- Holds a right forearm still, palm down, on a force sensor. The arm enters from the little-finger side, and straps close that side.
- Datum: centre of the sensor's top face, x to the fingers, y to the thumb, z up.
- Arm: from a surface scan, about 55 mm high at x = 0 and 50 mm at the wrist, x = 130. Support reaches the palm, near x = 200. The thumb hangs free at (171, 17, 28).
- Pedestal: 69.8 mm recess, floor at z = 13. In it stand four threaded M6 spigots, 8.98 x 4.5 mm, at radius 27 mm, at 15°, 135°, 195° and 315°.
- Six screw heads, 13 mm across, reach z = 16 on a 60 mm circle from 45°.
- A 20 mm strap passes below the arm at x = 0. Three more wrap round further ahead.
- Load: 150 N up, down or sideways at the wrist, with little give.
- Skin contact for long sessions. Five a year.

The shape follows a scanned arm, so I sinter it from PA12 powder, which needs neither mould nor supports.

An open C lets the arm in but twists easily. Its stiffness against twist goes with the cube of the wall, so the wall grows from 4 or 5 mm at the edges to 9 mm at the back between x = 0 and 104. From there the back thins to 8 mm at the wrist and 4 mm at both ends. Six-sided vents air the skin. The shell stays solid at the rim, over the pedestal and just behind the thumb hole, where a twist of the hand passes. That hole is 34 x 40 mm with rounded edges, and the elbow end is flared.

The sole is two pads, 69 mm across overall, with a 23 mm gap for the strap and pockets over the screw heads. Reamed 9 mm holes fit the spigots. Two of the four M6 screws lie under the crown, so 9 mm holes there let a driver through.

CAD program (CadQuery, mm):

```python
"""Splint."""

import math
import cadquery as cq

BOLT_R = 30
BOLT_COUNT = 6
LEAD_IN = 0.3
SENSOR_H = 50
ARM_YAW = -45
PEDESTAL_D = 76
CHANNEL_W = 23
CHANNEL_Z = 16.5
BUSH_TOP = 8
SOLE_D = 69
SOLE_Z = 13
SOLE_H = 19
HEAD_POCKET_D = 14.5
SOLE_SCREW_R, SOLE_SCREW_ANGLES = 27, (15, 135, 195, 315)
M6_CLEAR = 6.6
M6_HEAD = 13.44
M6_L = 16
M6_HEAD_Z = 23
NUT_D = 9
NUT_SPIGOT = 4.5
DRIVER_HOLE = 9
FULLNESS = (4, 2.4)  # of the section below and above its widest line
SHELL_ROWS = [
    (-55, -58, 41, 16, 85, -25, 11, 4, 4),
    (-48, -57, 39, 18, 84, -31, 7, 4, 5),
    (-40, -56, 37, 19, 83, -34, 4, 4, 6),
    (-25, -55, 36, 18, 83, -35, 2, 5, 8),
    (0, -53, 34, 18, 83, -36, -1, 5, 9),
    (30, -51, 31, 18, 81, -36, -3, 5, 9),
    (70, -47, 27, 20, 79, -32, -9, 5, 9),
    (104, -42, 23, 18, 77, -28, -16, 5, 9),
    (137, -41, 23, 14, 76, -26, -20, 5, 8),
    (160, -42, 28, 16, 75, -26, -20, 5, 7),
    (180, -44, 35, 19, 73, -26, -14, 4, 5),
    (200, -45, 38, 22, 70, -23, -4, 4, 4),
    (209, -45, 37, 25, 69, -10, 5, 4, 4),
]
RIM_ROUND, ELBOW_EDGE_R, PALM_EDGE_R, THUMB_EDGE_R = 2.6, 1.2, 0.8, 1.5
THUMB_AT, THUMB_WAY, THUMB_L, THUMB_W = (171, 17, 28), (0, 5, -6), 34, 40
CELL_COLUMNS = [*range(-42, 130, 13), *range(139, 200, 10)]
CELLS_ROUND, CELL_SCATTER, SHELL_RIM, CELL_REACH = 12, 0.13, 7, 6.5
CELL_WEB, PALM_WEB = 3.4, 2.6
SOLE_END, SOLE_TOP = 60, 40  # solid round the pedestal
COLLAR_FROM, COLLAR_TO = 135, 165  # solid behind the thumb hole, where a twist of the hand passes
BOLT_ANGLES = [360 * k / BOLT_COUNT for k in range(BOLT_COUNT)]


def polar(r, angle):
    return r * math.cos(math.radians(angle)), r * math.sin(math.radians(angle))


def bolts(turn=0):
    return [polar(BOLT_R, a + turn) for a in BOLT_ANGLES]


def sole_screws():
    return [polar(SOLE_SCREW_R, a) for a in SOLE_SCREW_ANGLES]


def turned(profile):
    """The half section (radius, height) of a round piece, to be revolved about z."""
    return cq.Workplane("XZ").polyline(profile).close()


def drilled(d, depth, core_d, core_depth, point=140, lead_in=LEAD_IN):
    """The half section of a blind hole below z = 0: lead-in, thread or reamed length, core, drill point."""
    r, core = d / 2, core_d / 2
    tip = core_depth + core / math.tan(math.radians(point / 2))
    return turned([(0, 0), (r + lead_in, 0), (r, -lead_in), (r, -depth), (core, -depth), (core, -core_depth), (0, -tip)])


def blind_hole(*sizes, **ends):
    return drilled(*sizes, **ends).revolve(360, (0, 0, 0), (0, 1, 0))


def shell_row(x):
    """The sizes of SHELL_ROWS at x, on curves through the rows that never overshoot them."""
    xs = [row[0] for row in SHELL_ROWS]
    k = min(max(sum(row_x <= x for row_x in xs) - 1, 0), len(xs) - 2)
    step = xs[k + 1] - xs[k]
    t, sizes = (x - xs[k]) / step, []
    for column in list(zip(*SHELL_ROWS))[1:]:
        rates = [(b - a) / (q - p) for a, b, p, q in zip(column, column[1:], xs, xs[1:])]
        slopes = [rates[0], *(2 * p * q / (p + q) if p * q > 0 else 0 for p, q in zip(rates, rates[1:])), rates[-1]]
        sizes.append((1 - t) ** 2 * ((1 + 2 * t) * column[k] + t * step * slopes[k]) + t * t * ((3 - 2 * t) * column[k + 1] + (t - 1) * step * slopes[k + 1]))
    return sizes


def arm_point(x, angle, lift=0.0):
    """A point lift outside the shell's outer face; angle 0 is the thumb side, pi / 2 the crown."""
    near, far, low, high = shell_row(x)[:4]
    a, b, cos, sin = (far - near) / 2, (high - low) / 2, math.cos(angle), math.sin(angle)
    n = FULLNESS[sin > 0]
    r = (abs(cos / a) ** n + abs(sin / b) ** n) ** (-1 / n)
    out = cq.Vector(0, math.copysign(abs(cos / a) ** (n - 1) / a, cos), math.copysign(abs(sin / b) ** (n - 1) / b, sin)).normalized()
    return cq.Vector(x, near + a + r * cos, low + b + r * sin) + out * lift


def shell_edges(x):
    """The angles of the lower and the upper edge."""
    near, far, low, high, *edges = shell_row(x)[:6]
    a, b = (far - near) / 2, (high - low) / 2
    return [side * math.atan2(b * (1 - abs((y - near - a) / a) ** n) ** (1 / n), y - near - a) for side, y, n in zip((-1, 1), edges, FULLNESS)]


def arm_line(x, start, end, lift, swell=0.0, steps=16):
    """A line round the arm, lift outside the shell's outer face at its ends and swell more at its middle."""
    points = [arm_point(x, start + (end - start) * k / steps, lift + swell * math.sin(math.pi * k / steps) ** 2) for k in range(steps + 1)]
    return cq.Edge.makeSpline(points, parameters=list(range(steps + 1)))


def wall_line(x, share):
    """From edge to edge, this share of the wall under the outer face."""
    edge, back = shell_row(x)[6:]
    return arm_line(x, *shell_edges(x), -share * edge, -share * (back - edge))


def shell_section(x):
    """An open C with round edges."""
    outer, inner = sides = wall_line(x, 0), wall_line(x, 1)
    rims = []
    for t, way in ((0, -1), (1, 1)):
        ends = [side.endPoint() if t else side.startPoint() for side in sides]
        bends = [end + side.tangentAt(t) * (way * RIM_ROUND) for end, side in zip(ends, sides)]
        rims.append(cq.Edge.makeBezier([ends[0], *bends, ends[1]]))
    lower, upper = rims
    return cq.Wire.assembleEdges([outer, upper, inner, lower])


def shell_stations():
    first, last = SHELL_ROWS[0][0], SHELL_ROWS[-1][0]
    return [first + (last - first) * (k / 36 - 0.08 * math.sin(math.tau * k / 36)) for k in range(37)]


def cell_scatter(seed):
    """Two shifts within CELL_SCATTER either way, fixed by the seed: the first draws of a Mersenne Twister."""
    word, state = 0xFFFFFFFF, [19650218]
    for k in range(1, 624):
        state.append((1812433253 * (state[-1] ^ (state[-1] >> 30)) + k) & word)
    last = state[0]
    for k in (*range(1, 624), 1):
        last = state[k] = ((state[k] ^ ((last ^ (last >> 30)) * 1664525)) + seed) & word
    for k in (*range(2, 624), 1):
        last = state[k] = ((state[k] ^ ((last ^ (last >> 30)) * 1566083941)) - k) & word
    state[0] = 0x80000000
    draws = []
    for k in range(4):
        y = (state[k] & 0x80000000) | (state[k + 1] & 0x7FFFFFFF)
        y = state[k + 397] ^ (y >> 1) ^ (0x9908B0DF if y & 1 else 0)
        y ^= y >> 11
        y ^= (y << 7) & 0x9D2C5680
        y ^= (y << 15) & 0xEFC60000
        draws.append(y ^ (y >> 18))
    return [CELL_SCATTER * (2 * ((a >> 5) * 2**26 + (b >> 6)) / 2**53 - 1) for a, b in (draws[:2], draws[2:])]


def cell_corner(gap, level):
    """The point and the way round, in the middle of the wall, between columns gap and gap + 1 and level half cells up from the lower rim."""
    columns = [2 * CELL_COLUMNS[0] - CELL_COLUMNS[1], *CELL_COLUMNS, 2 * CELL_COLUMNS[-1] - CELL_COLUMNS[-2]]
    step = columns[gap + 1] - columns[gap]
    along, up = cell_scatter(100 * gap + level)
    line = wall_line(columns[gap] + step * (0.5 + (-1) ** (gap + level + 1) / 6 + along), 0.5)
    t = 0.5 + ((level / 2 + up) / CELLS_ROUND - 0.5) * (1 - (2 * SHELL_RIM - CELL_WEB) / line.Length())
    return line.positionAt(t), line.tangentAt(t)


def lattice_cells():
    """Irregular six-sided vents. The rim, the sole on the pedestal, the collar and the edges of the thumb and driver holes stay solid."""
    thumb, cells = cq.Plane(THUMB_AT, xDir=(1, 0, 0), normal=THUMB_WAY), []
    for i, x in enumerate(CELL_COLUMNS, 1):
        for level in range(1 + i % 2, 2 * CELLS_ROUND, 2):
            corners, ways = zip(*[cell_corner(gap, level + up) for gap, up in ((i - 1, -1), (i - 1, 0), (i - 1, 1), (i, 1), (i, 0), (i, -1))])
            at, across = sum(corners, cq.Vector()) * (1 / 6), (corners[2] + corners[3] - corners[0] - corners[5]) * 0.5
            seen = thumb.toLocalCoords(at)
            by_thumb = seen.z > -THUMB_W / 2 and math.hypot(seen.x / (THUMB_L / 2 + SHELL_RIM), seen.y / (THUMB_W / 2 + SHELL_RIM)) < 1
            on_sole = at.z < SOLE_TOP and at.x < SOLE_END
            by_driver = any(math.hypot(at.x - a, at.y - b) < DRIVER_HOLE + CELL_WEB for a, b in sole_screws() if b > 0)
            if not (by_thumb or on_sole or by_driver or COLLAR_FROM < x < COLLAR_TO):
                place = cq.Plane(at, xDir=across, normal=across.cross(corners[4] - corners[1]))
                # Narrower in a bend, so that the webs stay blunt on the skin
                narrow = 1 - ways[0].getAngle(ways[2]) * shell_row(x)[7] / 4 / across.Length
                cell = (
                    cq.Workplane(place)
                    .workplane(offset=-CELL_REACH)
                    .polyline([(p.x * narrow, p.y) for p in map(place.toLocalCoords, corners)])
                    .close()
                    .offset2D(-(PALM_WEB if x > THUMB_AT[0] else CELL_WEB) / 2, "intersection")
                    .extrude(2 * CELL_REACH)
                )
                cells.append(cell.val())
    return cells


def saddle(lift):
    """The lower half of the forearm over the pedestal, lift outside the shell's outer face."""
    lines = [arm_line(PEDESTAL_D * k / 7, -math.pi, 0, lift) for k in range(-4, 5)]
    sections = [cq.Wire.assembleEdges([line, cq.Edge.makeLine(line.endPoint(), line.startPoint())]) for line in lines]
    return cq.Workplane(obj=cq.Solid.makeLoft(sections))


def sole():
    """Two pads that rise into the shell's wall; the strap at x = 0 passes between them."""
    pads = cq.Workplane("XY", origin=(0, 0, SOLE_Z)).circle(SOLE_D / 2).extrude(SOLE_H)
    channel = cq.Workplane("XY", origin=(0, 0, SOLE_Z)).rect(CHANNEL_W, PEDESTAL_D).extrude(SOLE_H)
    pockets = (
        cq.Workplane("XY", origin=(0, 0, CHANNEL_Z))
        .pushPoints(bolts(-ARM_YAW))
        .circle(HEAD_POCKET_D / 2)
        .extrude(-BUSH_TOP)
    )
    return pads.cut(channel).cut(pockets).cut(saddle(-2))


splint = (
    cq.Workplane(obj=cq.Solid.makeLoft([shell_section(x) for x in shell_stations()]))
    .faces("<X").edges().fillet(ELBOW_EDGE_R)
    .faces(">X").edges().fillet(PALM_EDGE_R)
)
thumb_hole = (
    cq.Workplane(cq.Plane(THUMB_AT, xDir=(1, 0, 0), normal=THUMB_WAY))
    .workplane(offset=-THUMB_W / 2)
    .ellipse(THUMB_L / 2, THUMB_W / 2)
    .extrude(THUMB_W)
)
splint = splint.cut(thumb_hole).faces("%EXTRUSION").edges("%BSPLINE").fillet(THUMB_EDGE_R)
splint = splint.union(sole())

# Countersunk screw holes, open above the heads
screw_hole = turned([
    (0, -2 * M6_L),
    (M6_CLEAR / 2, -2 * M6_L),
    (M6_CLEAR / 2, -(M6_HEAD - M6_CLEAR) / 2),
    (M6_HEAD / 2, 0),
    (M6_HEAD / 2, 2 * M6_L),
    (0, 2 * M6_L),
]).revolve(360, (0, 0, 0), (0, 1, 0))
spigot = blind_hole(NUT_D, NUT_SPIGOT + 0.5, NUT_D - 0.2, NUT_SPIGOT + 1, point=118).rotate((0, 0, 0), (1, 0, 0), 180)
for x, y in sole_screws():
    splint = splint.cut(screw_hole.translate((x, y, M6_HEAD_Z)))
    splint = splint.cut(spigot.translate((x, y, SOLE_Z)))

driver_holes = (
    cq.Workplane("XY", origin=(0, 0, SOLE_TOP))
    .pushPoints([(x, y) for x, y in sole_screws() if y > 0])
    .circle(DRIVER_HOLE / 2)
    .extrude(SENSOR_H)
)
splint = splint.cut(driver_holes)
splint = splint.cut(cq.Workplane("XY").newObject(lattice_cells()), clean=False)

result = splint
```
